- This plate holds a rod gland against the front of an air cylinder's head block.
- Datum: the face that lies on the head, on the rod's axis.
- The gland has a 1 5/8-16 UN male thread, 15.9 mm long from the datum forward. It is tightened to 65 N m and must unscrew from the front.
- Four tie rods with 3/8-24 threads pass through on a 70.1 mm square. Their nuts, 14.3 mm across flats, seat 15.9 mm ahead of the datum and hold about 17.8 kN each.
- The head behind is 95.25 mm square; the plate may not overhang it, since the bottom face meets a base plate.
- Air at 17.2 bar pushes the gland forward with about 0.6 kN.
- Used in a dusty workshop; 1,000 plates a year.

Tightened to 65 N m, the gland pulls the plate forward with about 7.9 kN (65 N m / (0.2 x 0.0413 m)). With the air's 0.6 kN that makes 8.5 kN, small beside the nuts' 71 kN. Half of it, with the nuts 35 mm from the axis, bends the section through the bore (54 x 15.9 mm) with 66 MPa at most, so plain S235 is enough and the plate can follow its neighbours' outline: 95.25 mm square and 15.875 mm thick.

The thread runs through the whole thickness, ten turns of 1.59 mm pitch, so the gland can seat on the head behind. A 0.3 mm chamfer at the front edge leads it in. Blank and faces are squared on the mill; bore and thread are then cut on the lathe, in one chucking with a last cut over the face that lies on the head, which keeps the thread square to that face.

The tie rod holes are 9.9 mm for 9.5 mm threads. That clearance lets the gland, and not the tie rods, centre the plate. Edges are broken by 0.4 mm and the long corners by 0.8 mm.

The model, in FreeCAD:

```python
"""Retainer."""

import FreeCAD as App
import Part
from FreeCAD import Vector

IN = 25.4
SQUARE = 3.75 * IN  # as the head
RETAINER_T = 0.625 * IN
EDGE = 0.4  # edge break
CORNER = 0.8  # chamfer along the blocks' corners
TIE_SPACING = 70.1
TIE_HOLE = 9.9
GLAND_THREAD = 1.625 * IN
RETAINER_SINK = 0.3  # leads the gland's thread in


def half_section(points):
    """A half section, as (radius, z), to be turned about Z."""
    corners = [Vector(x, 0, z) for x, z in points]
    return Part.Face(Part.makePolygon(corners + corners[:1]))


def square_block(thickness):
    """The plate with its tie rod holes, below z = 0, the face that lies on the head; Y is up."""
    h = SQUARE / 2
    k = h - CORNER
    outline = [(h, -k), (h, k), (k, h), (-k, h), (-h, k), (-h, -k), (-k, -h), (k, -h)]
    corners = [Vector(x, y, 0) for x, y in outline]
    block = Part.Face(Part.makePolygon(corners + corners[:1])).extrude(Vector(0, 0, -thickness))
    ends = [e for e in block.Edges if abs(e.Vertexes[0].Z - e.Vertexes[1].Z) < 1e-6]
    block = block.makeChamfer(EDGE, ends)
    for x in (-TIE_SPACING / 2, TIE_SPACING / 2):
        for y in (-TIE_SPACING / 2, TIE_SPACING / 2):
            base = Vector(x, y, -thickness)
            block = block.cut(Part.makeCylinder(TIE_HOLE / 2, thickness, base))
            block = block.cut(Part.makeCone(TIE_HOLE / 2 + EDGE, TIE_HOLE / 2, EDGE, base))
    return block


r, c = GLAND_THREAD / 2, RETAINER_SINK
blank = square_block(RETAINER_T)
bore = half_section([(0, 0), (r, 0), (r, c - RETAINER_T), (r + c, -RETAINER_T), (0, -RETAINER_T)])
retainer = blank.cut(bore.revolve(Vector(0, 0, 0), Vector(0, 0, 1), 360))

result = retainer
Part.show(result)
```
